A simulator cockpit needs a floor that carries the seat and two side stands. Measure from its centre, x rearward. It lies on three level 48 mm tubes whose centrelines pass 395.3 mm from the centre, at 60°, 180° and 300°, and is welded to them. Cross members also support it from below: one 80 mm wide at x = −185, and two 40 mm wide at x = 25 and x = 300. Seats have four M8 bolts, 452 mm apart across and 321 mm fore-and-aft, and must shift in steps of about 35 mm. Each side stand has M8 bolts at x = −209 and −161, y = ±301. Seat and rider weigh 1,300 N. 200 a year, indoors.

Three tubes at 120° suggest a six-sided plate, laser-cut from 3.04 mm S355 and left flat. Three edges run along the tubes and lap 3 mm past their crowns. The gap under the edge is then only 0.2 mm, which suits a fillet weld. The other three edges are 405 mm out.

Each seat bolt has three slots, 24 × 9 mm, 35 mm apart. Their length across the plate takes up differences in seat width. All of them clear the cross members, so a nut fits below.

The worst slot is 94 mm from a support in a clear span of 235 mm. A bolt load of 325 N gives 18 N m there, or 157 MPa if a strip 100 mm wide, less the slot's 24 mm, carries it.

Four 9 mm holes take the side stands. Two more of 9 mm and two of 5.5 mm lie along the front edge.

The model, in CadQuery:

```python
"""Seat plate."""

import math
import cadquery as cq

SHEET = 3.04
CLEAR = {3: 3.4, 4: 4.5, 5: 5.5, 6: 6.6, 8: 9, 10: 11, 12: 13}
NODES = (0, -120, 120)
SILL_END = (420, 214, 555)
SEAT_EDGE = 405
SEAT_LAP = 3
SEAT_SLOT, SEAT_SLOT_Y, SEAT_SLOT_PITCH, SEAT_ROWS = (24, 9), 226, 35, (221, -100)
FRONT_HOLES = (-364, 86, 29)  # a row along the front edge: its x, and the y of the outer and the smaller inner pair
FRONT_CROSS_X = -185  # the 80 mm wide cross member, under both side stands
PEDESTAL_Y = 325
PEDESTAL_FLANGE = 38
PEDESTAL_BOLTS = 48


def sin(angle):
    return math.sin(math.radians(angle))


def cos(angle):
    return math.cos(math.radians(angle))


def around(angle, point, side=1):
    """The point, with its y flipped if side is -1, turned by angle about the plate's centre."""
    x, y = point[0], side * point[1]
    return (x * cos(angle) - y * sin(angle), x * sin(angle) + y * cos(angle))


SILL_OUT = SILL_END[0] * cos(60) + SILL_END[1] * sin(60)
PEDESTAL_HOLES = [(FRONT_CROSS_X + way * PEDESTAL_BOLTS / 2, side * (PEDESTAL_Y - PEDESTAL_FLANGE + 14)) for side in (-1, 1) for way in (-1, 1)]

side = (SILL_OUT + SEAT_LAP - SEAT_EDGE * cos(60)) / sin(60)
plate = (
    cq.Workplane("XY")
    .polyline([around(node, (SEAT_EDGE, side), way) for node in sorted(NODES) for way in (-1, 1)])
    .close()
    .extrude(SHEET)
    .faces(">Z")
    .workplane(origin=(0, 0, 0))
    .pushPoints([(x + i * SEAT_SLOT_PITCH, way * SEAT_SLOT_Y) for x in SEAT_ROWS for way in (1, -1) for i in (-1, 0, 1)])
    .slot2D(*SEAT_SLOT, angle=90)
    .cutThruAll()
    .pushPoints(PEDESTAL_HOLES + [(FRONT_HOLES[0], way * FRONT_HOLES[1]) for way in (1, -1)])
    .hole(CLEAR[8])
    .pushPoints([(FRONT_HOLES[0], way * FRONT_HOLES[2]) for way in (1, -1)])
    .hole(CLEAR[5])
)

result = plate
```
